The upper arm of a palletizing robot joins the shoulder drive to the elbow drive. Datum: the shoulder's axis and output face.

- Elbow axis parallel, 1300 mm away; its output face lies 50 mm nearer the column.
- Both outputs: 372 mm spigot, 15 M20 threads on a 300 mm circle, and midway between two of them a hole for a 12 mm locating pin, on the arm's line in the direction from shoulder to elbow. The screws must be reachable from the far side.
- A balancing cylinder pulls with up to 121 kN on an 80 mm pin, 255 mm from the shoulder's axis and 89° from the arm's line. The pin needs a socket 66 mm deep, opening 75 mm outside the datum. The pull acts 52 mm beyond the socket's mouth, and a screw with an 80 mm cap holds the pin from the column side.
- On the column side, 332 mm inward of each joint, a stop block 60 x 120 mm lies across the arm and pushes along its length with up to 250 kN. Its foot is 32 mm outside the datum, and two M16 screws of class 10.9, 44 mm apart, hold it down.
- Drive peak 44 kNm; side swing 28 kNm at the shoulder.
- Two cable clamps on the outside, on M8 studs 450 and 880 mm along the arm from the shoulder, 60 and 10 mm off its line toward the cylinder's pin.
- A zeroing gauge with an M16x1.5 thread reaches through the arm to a notch in the shoulder drive's case, 226 mm from the axis, square to the arm's line and on the side away from the cylinder's pin. Its seat lies 80 mm outside the datum.
- At most 2 m long; 200 a year, hosed down.

Two drives push this arm in different planes, so it has to be stiff both ways and in twist. A closed box does that. At mid-length it is about 372 x 210 mm with 20 mm walls, and 28 kNm sideways gives roughly 20 MPa.

Ductile iron suits the load and the 200 a year. It is sand-cast round a core that rests in both hubs, with another core in the crank's bore.

The screws need open bowls, and these interrupt the box. Each hub therefore has a 45 mm floor under its screws. Round the shoulder the casting is a ring 74 mm thick, the place to watch with strain gauges.

The stop blocks sit in milled pockets 18 mm deep, whose ends take the 250 kN in place of screws. The cylinder's pin has a thick boss.

Overall length is about 1780 mm. Hubs, crank and pockets are milled, and the holes drilled in a jig.

The model, in build123d:

```python
"""Upper arm.

X runs from the shoulder to the elbow, Y toward the cylinder's pin and Z away from the column.
The shoulder's output face, the brief's datum, lies at Z = 200.
"""

import math
from bisect import bisect
from collections import namedtuple
from functools import cache
from itertools import accumulate
from build123d import *

ARM = 1300
Reducer = namedtuple("Reducer", "body flange hub crank sun thick back front face pins case_screws hub_screws ratio")
WAIST = Reducer(305, 360, 258, 165, 70, 50, -70, 170, 190, 60, (24, 20, 333), (15, 20, 228), 59)
JOINT = Reducer(220, 265, 186, 100, 16, 40, -105, 55, 65, 48, (20, 16, 243), (15, 20, 150), 233)
PILOT = 6
FINE = 1.5
STOCK = 3
SHOULDER_FACE = 135
ELBOW_FACE = 85
ARM_FLOOR = 45
ANCHOR_FACE = 275
CRANK_R, CRANK_ANGLE, PIN_D, PIN_DEEP = 255, 89, 80, 66
BUFFER_R = 332
STOP_PAD = 214
STOP_POCKET = (82, 120.2, 18)
SHOULDER_GAUGE = (226, 270)
LONG_GAUGE = 104
GAUGE_GAP = 1
MAIN_DOWEL = (12, 30)
ON = (Align.CENTER, Align.CENTER, Align.MIN)
FLIP = Rot(180, 0, 0)
PITCH = {3: 0.5, 4: 0.7, 5: 0.8, 6: 1, 8: 1.25, 10: 1.5, 12: 1.75, 16: 2, 20: 2.5, 24: 3}
Seat = namedtuple("Seat", "at d high cored fits", defaults=(0, False))
Holes = namedtuple("Holes", "at d deep tapped sunk fine reamed cone", defaults=(False, None, None, False, 0))


def polar(r, angle):
    return r * math.cos(math.radians(angle)), r * math.sin(math.radians(angle))


def right(x, y, z):
    return Pos(x, y, z)


def left(x, y, z):
    return Pos(x, y, z) * FLIP


def lift(z):
    return Pos(0, 0, z)


def circle_of(at, count, r, start=0.5):
    return [at * Pos(*polar(r, 360 * (k + start) / count)) for k in range(count)]


def dowel_holes(places, dowel):
    return Holes(places, dowel[0], dowel[1] / 2 + 2, reamed=True)


def hub_dowel(size):
    return Pos(size.hub_screws[2] * (-1 if size is WAIST else 1), 0)


def ports(places, deep, d=12):
    """The fine thread of a plug or gauge cartridge, and the passage behind it."""
    return Holes(places, 16, 16, True, fine=FINE), Holes(places, d, deep)


def outline(*corners):
    """A face through corners (x, y) or (x, y, corner radius)."""
    area = sum(a[0] * b[1] - b[0] * a[1] for a, b in zip(corners, corners[1:] + corners[:1]))
    with BuildSketch() as sketch:
        Polygon(*[c[:2] for c in corners[:: 1 if area > 0 else -1]], align=None)
        for x, y, r in (c for c in corners if len(c) == 3):
            fillet(sketch.vertices().sort_by_distance((x, y, 0))[0], r)
    return sketch.sketch


def oblong(wide, high, r, x=0, y=0):
    return [(x + i * wide / 2, y + j * high / 2, r)[: 3 if r else 2] for i, j in ((-1, -1), (1, -1), (1, 1), (-1, 1))]


def turned(*corners, at=Pos(), mode=Mode.ADD):
    """Revolves the corners (r, z) about the Z of a place."""
    revolve(at * (Plane.XZ * outline(*corners)), Axis(at.position, at.z_axis.direction), mode=mode)


def bosses(places, d, high):
    """Cast bosses with their draft and stock, under faces that are milled at the places."""
    with Locations(*[place * lift(-high) * Rot(0, 0, 40) for place in places]):
        Cone(d / 2 + min(high / 3, 10), d / 2, high + STOCK, align=ON)


def cored(d, z0, z1, parting, at):
    """A round core that is drafted from the parting."""
    turned((0, z0), *((d / 2 - abs(z - parting) / 50, z) for z in sorted({z0, min(max(parting, z0), z1), z1})), (0, z1), at=at * Rot(0, 0, 40))


def lead_in(seat):
    return 1 if seat.high > 10 else 0.5


def mill(seats):
    for seat in seats:
        r, lead = seat.d / 2, lead_in(seat)
        turned((0, 0), (r, 0), *([(r, seat.high - lead), (r + lead, seat.high)] if seat.fits else [(r, seat.high)]), (0, seat.high), at=seat.at, mode=Mode.SUBTRACT)


def pitch_of(holes):
    return holes.fine or PITCH[holes.d]


def drill(*groups):
    for holes in groups:
        r, deep = holes.d / 2, holes.deep
        tip = [(r, -deep), (0, -deep)]
        if holes.tapped:
            core, drilled = r - pitch_of(holes) / 2, deep + 3 * pitch_of(holes)
            tip = [(r, -deep), (core, -deep), (core, -drilled), (0, -drilled - 0.6 * core)]
        mouth = [(holes.sunk[0] / 2, 0), (holes.sunk[0] / 2, -holes.sunk[1]), (r, -holes.sunk[1])] if holes.sunk else [(holes.cone / 2, 0), (r, r - holes.cone / 2)] if holes.cone else [(r, 0)]
        cutter = Solid.revolve((Plane.XZ * outline((0, 0), *mouth, *tip)).face(), 360, Axis.Z)
        add([place * cutter for place in holes.at], mode=Mode.SUBTRACT)


def section(x, y0, y1, z0, z1, above, below, mid):
    """A cast outline across X, widest at the parting mid and drafted from it; above and below say how full it is (2 an ellipse, 6 nearly square)."""
    y, half, edges = (y0 + y1) / 2, (y1 - y0) / 2, []
    for high, power in ((z1 - mid, above), (z0 - mid, below)):
        lean = min(0.035 * abs(high), 0.6 * half)
        turns = [k * math.pi / 400 for k in range(401)]
        rise = [math.sin(t) ** (2 / power) if 0 < k < 400 else 0 for k, t in enumerate(turns)]
        fine = [(x, y + (half - lean * r) * math.copysign(abs(math.cos(t)) ** (2 / power), math.cos(t)), mid + high * r) for t, r in zip(turns, rise)]
        run = [0, *accumulate(map(math.dist, fine, fine[1:]))]
        spots = [(bisect(run, s) - 1, s) for s in (run[-1] * k / 12 for k in range(1, 12))]
        points = [Vector(fine[0]), *(Vector(fine[i]) + (Vector(fine[i + 1]) - fine[i]) * ((s - run[i]) / (run[i + 1] - run[i])) for i, s in spots), Vector(fine[-1])]
        ways = [Vector(0, -lean, way * high).normalized() * (run[-1] / 12) for way in (1, -1)]
        edges.append(Edge.make_spline(points, ways, parameters=list(range(13)), scale=False))
    return Wire(edges)


def barrel(row, depth):
    """Rows that close an end as a barrel about Z."""
    x, y0, y1, z0, z1, above, below, mid = row
    y, rows = (y0 + y1) / 2, []
    for f in (0.12, 0.2, 0.3, 0.4, 0.5, 0.6, 0.7, 0.8, 0.87, 0.93, 0.97, 0.99, 1):
        fz = 1 - (1 - f) ** 4 * 0.5
        rows.append((x + depth * (1 - math.sqrt(1 - f * f)), y + (y0 - y) * f, y + (y1 - y) * f, mid + (z0 - mid) * fz, mid + (z1 - mid) * fz, above, below, mid))
    return rows


def even(rows, count):
    """Rows at even steps, on curves through the given ones that never overshoot."""
    steps = [math.hypot(b[0] - a[0], max(abs(v - u) for u, v in zip(a[1:5], b[1:5]))) for a, b in zip(rows, rows[1:])]
    rates = [[(v - u) / h for u, v in zip(a, b)] for a, b, h in zip(rows, rows[1:], steps)]
    slopes = [rates[0], *([2 * p * q / (p + q) if p * q > 0 else 0 for p, q in zip(a, b)] for a, b in zip(rates, rates[1:])), rates[-1]]
    out = []
    for i in range(count):
        s, k = i * sum(steps) / (count - 1), 0
        while k < len(steps) - 1 and s > steps[k]:
            s, k = s - steps[k], k + 1
        t, h = s / steps[k], steps[k]
        out.append([(1 + 2 * t) * (1 - t) ** 2 * a + t * (1 - t) ** 2 * h * p + t * t * (3 - 2 * t) * b + t * t * (t - 1) * h * q
                    for a, b, p, q in zip(rows[k], rows[k + 1], slopes[k], slopes[k + 1])])
    return out


def body(rows, wall=0, start=0, end=0, at=Plane.XY):
    """A smooth solid along X through rows (x, y0, y1, z0, z1, above, below, mid); with a wall, the room inside it; start and end close it as barrels of that radius."""
    rows = [(x, y0 + wall, y1 - wall, z0 + wall, z1 - wall, *rest) for x, y0, y1, z0, z1, *rest in rows]
    if start:
        rows = barrel(rows[0], start) + rows[1:]
    if end:
        rows = rows[:-1] + barrel(rows[-1], -end)[::-1]
    return Solid.make_loft([at * section(*row) for row in even(rows, 40 if start or end else 32)])


ARM_PARTING, ARM_WALL = 255, 20
ARM_BOWL, ARM_RING = 186, 202  # the bowls' radius, and the near face of the ring round the shoulder's hub, which bears the arm's side swing
UPPER_ARM = [(x, y0, y1, z0, z1, 5, 5, ARM_PARTING) for x, y0, y1, z0, z1 in (
    (-255, -255, 255, ARM_RING, 276), (75, -242, 262, ARM_RING, 282), (190, -214, 260, ARM_RING + 4, 360), (340, -188, 246, 220, 422), (680, -152, 220, 222, 432),
    (1000, -162, 218, 222, 428), (1160, -200, 224, 220, 422), (ARM + 226, -226, 226, 220, 418))]
ARM_HUBS = [SHOULDER_FACE + JOINT.face, ELBOW_FACE + JOINT.face]
ARM_ENDS = [Pos(0, 0, ARM_HUBS[0]), Pos(ARM, 0, ARM_HUBS[1])]
CRANK = polar(CRANK_R, CRANK_ANGLE)
ARM_STOPS = [left(BUFFER_R, 0, STOP_PAD), left(ARM - BUFFER_R, 0, STOP_PAD)]
STOP_SCREWS = [Pos(0, y) for y in (-22, 22)]
ARM_CLAMPS = [right(450, 60, 436), right(880, 10, 438)]
ARM_GAUGE = right(*polar(*SHOULDER_GAUGE), SHOULDER_FACE + JOINT.thick + GAUGE_GAP + LONG_GAUGE)
ARM_SEATS = [*[seat for at in ARM_ENDS for seat in (Seat(at * FLIP * lift(PILOT), 440, STOCK, 240), Seat(at * FLIP, 2 * JOINT.hub, PILOT, 240, True), Seat(at * lift(ARM_FLOOR), 336, STOCK, 256))],
             Seat(right(*CRANK, ANCHOR_FACE), 180, 24, 70), Seat(right(*CRANK, ANCHOR_FACE - PIN_DEEP), PIN_D, PIN_DEEP, 50, True), Seat(left(*CRANK, 203), 90, STOCK + 1, 50),
             *[Seat(at, 172, STOCK) for at in ARM_STOPS], *[Seat(at, 64, STOCK) for at in ARM_CLAMPS], Seat(ARM_GAUGE, 40, STOCK)]
ARM_HOLES = [Holes([hole for at in ARM_ENDS for hole in circle_of(at * FLIP, JOINT.hub_screws[0], JOINT.hub_screws[2])], 22, ARM_FLOOR),
             Holes([at * lift(-STOP_POCKET[2]) * screw for at in ARM_STOPS for screw in STOP_SCREWS], 16, 34, True), Holes(ARM_CLAMPS, 8, 16, True), *ports([ARM_GAUGE], 80),
             dowel_holes([at * FLIP * hub_dowel(JOINT) for at in ARM_ENDS], MAIN_DOWEL)]


def crank_boss(mode):
    turned((0, 200), (74, 200, 10), (77, ARM_PARTING), (76, ANCHOR_FACE + STOCK, 6), (0, ANCHOR_FACE + STOCK), at=Pos(*CRANK), mode=mode)


@cache
def upper_arm_skin():
    with BuildPart() as arm:
        add(body(UPPER_ARM, start=255, end=226))
        for at, hub in zip(ARM_ENDS, ARM_HUBS):
            turned((0, -PILOT - STOCK), (208, -PILOT - STOCK, 4), (214, ARM_PARTING - hub + 4), (0, ARM_PARTING - hub + 4), at=at)
            turned((0, -PILOT - STOCK), (121, -PILOT - STOCK), (116, 10, 6), (0, 10), at=at, mode=Mode.SUBTRACT)
        crank_boss(Mode.ADD)
        bosses([ARM_GAUGE], 30, 14)
        bosses(ARM_STOPS, 160, 20)
        bosses(ARM_CLAMPS, 56, 20)
    return arm.part


@cache
def upper_arm_room():
    with BuildPart() as room:
        add(body([(120, -222, 250, 220, 290, 4, 4, 255), (200, -208, 254, 220, 352, 5, 5, 262), *[(*row[:7], 270) for row in UPPER_ARM[3:6]], (1210, -190, 205, 222, 412, 4, 4, 270)], ARM_WALL))
        # The shoulder hub's floor runs on under all its screws and tapers out into the wall
        turned((0, 0), (280, 0), (280, ARM_FLOOR - 7), (220, ARM_FLOOR + STOCK), (0, ARM_FLOOR + STOCK), at=ARM_ENDS[0] * Rot(0, 0, 140), mode=Mode.SUBTRACT)
        for at in ARM_ENDS:
            turned((0, -60), (97, -60), (100, 10), (100, ARM_FLOOR - 9), (124, ARM_FLOOR - 9), (130, ARM_FLOOR + STOCK), (ARM_BOWL, ARM_FLOOR + STOCK, 10), (ARM_BOWL - 5, 300), (0, 300), at=at * Rot(0, 0, 140))
        cored(74, 180, 270, ARM_PARTING, Pos(484, 30))
        for at in ARM_STOPS:  # metal behind the stop blocks' pockets
            extrude(at * outline(*oblong(124, 170, 40)), -54, taper=12, mode=Mode.SUBTRACT)
        crank_boss(Mode.SUBTRACT)
        cored(54, 170, 230, ARM_PARTING, Pos(*CRANK))
        cored(PIN_D - 2 * STOCK, ANCHOR_FACE - PIN_DEEP + STOCK, 320, ARM_PARTING, Pos(*CRANK))
    return room.part


with BuildPart() as arm:
    add(upper_arm_skin())
    add(upper_arm_room(), mode=Mode.SUBTRACT)
    mill(ARM_SEATS)
    for at in ARM_STOPS:
        extrude(at * outline(*oblong(*STOP_POCKET[:2], 10)), -STOP_POCKET[2], mode=Mode.SUBTRACT)
    drill(*ARM_HOLES)

result = arm.part
```
